Design the double-acting piston that works a tool changer's lock, with its rod in one piece. Datum: underside of the cylinder cover, which stops the piston at the top; depths run down.

The bore is 90 H8 and its floor lies 28.5 deep. Travel is 20.5 mm, down to the floor. The rod runs through a 25.2 mm hole in the floor, past an O-ring for a 25 mm rod, and ends 38 deep in a 3 mm deep socket of the cam. An M10 countersunk screw from below reaches 13 mm into it. On top, a sensing shaft with an M6 stud, 9 mm long, screws into the centre.

Air up to 7 bar works on either side; lock air arrives over the crown, in a recess of the cover 76 mm across and 2 mm deep, and release air arrives at the floor beside the bore wall. The space round the cam is open to the atmosphere. The fitter must be able to hold the crown while the M10 screw is tightened. Bore seal: O-ring 85 x 3.

Floor depth less travel leaves 8 mm for the crown. The rim takes 7.5 mm of that, and a raised land 40 mm across takes the last 0.5 mm. The land meets the floor first, so release air can get under the whole rim.

The part is 7075-T6, hard anodised to slide in the bore. Rod, rim and groove are turned in one chucking, which keeps them in line. The groove is 4.15 mm wide with a 2.5 mm gap to the bore wall, so the 3 mm cord is squeezed by 17 %. A long chamfer on the rod's end carries it past its O-ring, and one on the rim's lower edge eases it into the bore.

The M10 hole from below and the M6 hole from above are both blind, with about 4 mm of metal between them. If they met, lock air would leak out through the rod.

Two 5 mm holes in the crown, 50 mm apart, take a pin spanner.

The part in build123d (millimetres):

```python
"""Piston, with its rod down.

Heights run up from the rod's lower end; with the piston at the top, the cover's underside is at z = 38.
"""

from math import cos, radians, sin, tan
from build123d import *

M3, M5, M6, M10, M8_FINE = (3, 0.5), (5, 0.8), (6, 1), (10, 1.5), (8, 1)
G18, G38 = (9.728, 0.907), (16.662, 1.337)
TAP_DRILL = {M3: 2.5, M5: 4.2, M6: 5, M10: 8.5, M8_FINE: 7, G18: 8.8, G38: 15.081}
EDGE = 0.3
BREAK = 0.5
SINK = 0.2  # steel inserts and screw heads stay this far under a face
SEAL_LEAD_R, SEAL_LEAD_H = 0.6, 1.2  # chamfer that an O-ring passes
MASTER_H = 49
BORE_D = 90
ROD_D = 25
PISTON_PLAY = 0.12
COVER_SEAT = 6
RIM_H, STOP_D, STOP_H, TOP_LAND = 7.5, 40, 0.5, 1.5  # piston
SPANNER_R, SPANNER_AT, SPANNER_D, SPANNER_DEEP = 25, (0, 180), 5, 3  # for a pin spanner
BORE_TOP = MASTER_H - COVER_SEAT
PISTON_SEAL = (85, 3, 2.5, 4.15)
CAM_H = 20
CAM_TIP = -12
CAM_SOCKET = 3
CAM_SCREW_L = 30
ROD_END = CAM_TIP + CAM_H - CAM_SOCKET
PISTON_H = BORE_TOP - ROD_END
STUD_L = 9


def slope(angle):
    return tan(radians(angle))


def polar(r, angle):
    return r * cos(radians(angle)), r * sin(radians(angle))


def down(r, angles, z):
    """Places on a circle, for what goes in from above."""
    return [Pos(*polar(r, a), z) for a in angles]


def up(r, angles, z):
    """Places on a circle, for what goes in from below."""
    return [place * Rot(180, 0, 0) for place in down(r, angles, z)]


def section(points, rounded=()):
    """Half a section to revolve about z, from (r, z) points; rounded lists (point, radius)."""
    with BuildSketch() as half:
        with BuildLine():
            Polyline(*points, close=True)
        make_face()
        for point, radius in rounded:
            fillet(half.vertices().sort_by_distance(point)[0], radius)
    return Plane.XZ * half.sketch


def tube(d, bore, z0, z1, outer=0.0, inner=0.0):
    """The section of a ring with chamfered edges."""
    r, b = d / 2, bore / 2
    points = [(b + inner, z0), (r - outer, z0), (r, z0 + outer), (r, z1 - outer),
              (r - outer, z1), (b + inner, z1), (b, z1 - inner), (b, z0 + inner)]
    return section(list(dict.fromkeys(points)))


class Drill(BasePartObject):
    """A hole along -z in steps of (diameter, depth), with a 90 degree mouth and the drill's point."""

    def __init__(self, *steps, mouth=None, point=140):
        first, (last, deep) = steps[0][0], steps[-1]
        mouth = mouth or first + 2 * BREAK
        points, top = [(0, 0), (mouth / 2, 0)], (mouth - first) / 2
        for d, depth in steps:
            points += [(d / 2, -top), (d / 2, -depth)]
            top = depth
        points.append((0, -deep - last / 2 / slope(point / 2)))
        with BuildPart() as cutter:
            revolve(section(list(dict.fromkeys(points))), Axis.Z)
        super().__init__(cutter.part, mode=Mode.SUBTRACT)


def tapped(thread, depth):
    """The steps of a blind thread: its tap drill goes two pitches deeper."""
    return (thread[0], depth), (TAP_DRILL[thread], depth + 2 * thread[1])


def thread_for(length, thread):
    """How deep a hole is tapped for that length of screw."""
    return round(length + 2 * thread[1])


CAM_THREAD = thread_for(CAM_SCREW_L + SINK - (CAM_H - CAM_SOCKET), M10)
STUD_THREAD = STUD_L + 1.5 * M6[1]
PISTON_SEAL_Z = PISTON_H - TOP_LAND - PISTON_SEAL[3] / 2


def groove(seal, z, side):
    """The section of an O-ring's groove; side is 1 in a shaft and -1 in a bore."""
    bore, _, depth, width = seal
    return tube(bore + 2 * depth + (side > 0), bore - (side < 0), z - width / 2, z + width / 2)


PISTON_R, RIM_Z = (BORE_D - PISTON_PLAY) / 2, PISTON_H - RIM_H
PISTON_OUTSIDE = [(ROD_D / 2 - SEAL_LEAD_R, 0), (ROD_D / 2, SEAL_LEAD_H), (ROD_D / 2, RIM_Z - STOP_H),
                  (STOP_D / 2, RIM_Z - STOP_H), (STOP_D / 2, RIM_Z), (PISTON_R - SEAL_LEAD_R, RIM_Z),
                  (PISTON_R, RIM_Z + SEAL_LEAD_H), (PISTON_R, PISTON_H - EDGE), (PISTON_R - EDGE, PISTON_H)]

with BuildPart() as piston:
    revolve(section([(0, 0), *PISTON_OUTSIDE, (0, PISTON_H)]), Axis.Z)
    revolve(groove(PISTON_SEAL, PISTON_SEAL_Z, 1), Axis.Z, mode=Mode.SUBTRACT)
    with Locations(*up(0, [0], 0)):
        Drill(*tapped(M10, CAM_THREAD))
    with Locations((0, 0, PISTON_H)):
        Drill(*tapped(M6, STUD_THREAD), mouth=M6[0] + 2 * EDGE)
    with Locations(*down(SPANNER_R, SPANNER_AT, PISTON_H)):
        Drill((SPANNER_D, SPANNER_DEEP), mouth=SPANNER_D, point=118)

result = piston.part
```
